The head of a crawling snake robot needs a base that carries its wheels, electronics and two camera markers; one is made a year, for dry indoor use. Measure x forwards along the centre line, with the wheel axle at x = -58 mm. Below sit an axle block (key 17.8 x 5.8 mm, long side across, 2.5 high, at x = -58; M3 threads at (-51.5, 14) and (-64.5, -14)) and a joint lever. The lever's pad is 16 mm wide from x = -110 to -77, with a 6 mm pilot 2.5 high at -90 and M3 threads at -98 and -82. On top stand four spacers with M3 studs 4 mm long at x = -31 and -88, y = ±19, and two 9 mm marker bosses with M3 threads at x = 17 and -106. The next link swings 60° each way about x = -135 at the same height; its front has a radius of 23 mm, with ears out to y = ±31 beside that axis. Lifting puts about 0.7 N m of bending on the part.

Strength hardly matters here: 0.7 N m on the 28 mm of metal beside the axle key's slot gives under 10 MPa at 4 mm thickness. I choose 4 mm because it takes the 2.5 mm key and pilot and gives the M3 studs their full 4 mm of thread.

A flat plate of 6061-T6, laser cut, needs no tooling for a single piece. Pilot hole, screw holes and threads are finished in one jig.

The body is 46 mm wide to carry spacers at y = ±19. Its rear tapers to 14 mm over the last 20 mm; with square corners, the next link's ears would hit it at full swing. In front it narrows to a 26 mm nose, which ends at x = 24 and carries the front marker.

The rear marker's screw comes up from below, just where the lever's pad lies, so its hole is countersunk. The front one is a plain 3.4 mm hole.

The model, in build123d:

```python
"""Head plate."""

from build123d import *

PITCH = 135
M3 = 3
M3_CLEAR = 3.4
M3_SINK = 6.8
PLATE_T = 4
PLATE_W = 46
PLATE_REAR, TAPER_L, TAPER_W, PLATE_CORNER = -111, 20, 14, 3
NOSE_START, NOSE_END, NOSE_W = -18, 24, 26
STANDOFF_XY = [(x, y) for x in (-31, -88) for y in (19, -19)]
AXLE_X = -58
BLOCK_SCREW_XY = [(6.5, 14), (-6.5, -14)]
BLOCK_KEY_L = 18
BLOCK_KEY_W = 6
LEVER_PILOT_AT = 45
LEVER_PILOT_D = 6
LEVER_SCREWS_AT = (37, 53)
STALK_X = (17, -106)
FLIP = Rot(180, 0, 0)
LEVER_SCREW_XY = [(at - PITCH, 0) for at in LEVER_SCREWS_AT]
STALK_XY = [(x, 0) for x in STALK_X]


def plate_rear_outline(front):
    """The plate's outline behind x = front: a strip that tapers at its rear."""
    half = [(front, PLATE_W / 2), (PLATE_REAR + TAPER_L, PLATE_W / 2), (PLATE_REAR, TAPER_W / 2)]
    return half + [(x, -y) for x, y in reversed(half)]


def plate_holes():
    """Holes for the lever, the axle block and the standoffs."""
    with BuildSketch() as holes:
        with Locations(*LEVER_SCREW_XY, *[(AXLE_X + x, y) for x, y in BLOCK_SCREW_XY]):
            Circle(M3_CLEAR / 2)
        with Locations((LEVER_PILOT_AT - PITCH, 0)):
            Circle(LEVER_PILOT_D / 2)
        with Locations((AXLE_X, 0)):
            SlotOverall(BLOCK_KEY_L, BLOCK_KEY_W, rotation=90)
        with Locations(*STANDOFF_XY):
            Circle(M3 / 2)
    return holes.sketch


shoulder = NOSE_START + (PLATE_W - NOSE_W) / 2
with BuildPart() as plate:
    with BuildSketch() as outline:
        Polygon(*plate_rear_outline(NOSE_START), (shoulder, -NOSE_W / 2), (NOSE_END, -NOSE_W / 2), (NOSE_END, NOSE_W / 2), (shoulder, NOSE_W / 2), align=None)
        fillet(outline.vertices(), PLATE_CORNER)
    extrude(amount=PLATE_T)
    extrude(plate_holes(), amount=PLATE_T, mode=Mode.SUBTRACT)
    with Locations(STALK_XY[0]):
        Hole(M3_CLEAR / 2)
    with Locations(Pos(*STALK_XY[1]) * FLIP):
        CounterSinkHole(M3_CLEAR / 2, M3_SINK / 2, counter_sink_angle=90)

result = plate.part
```
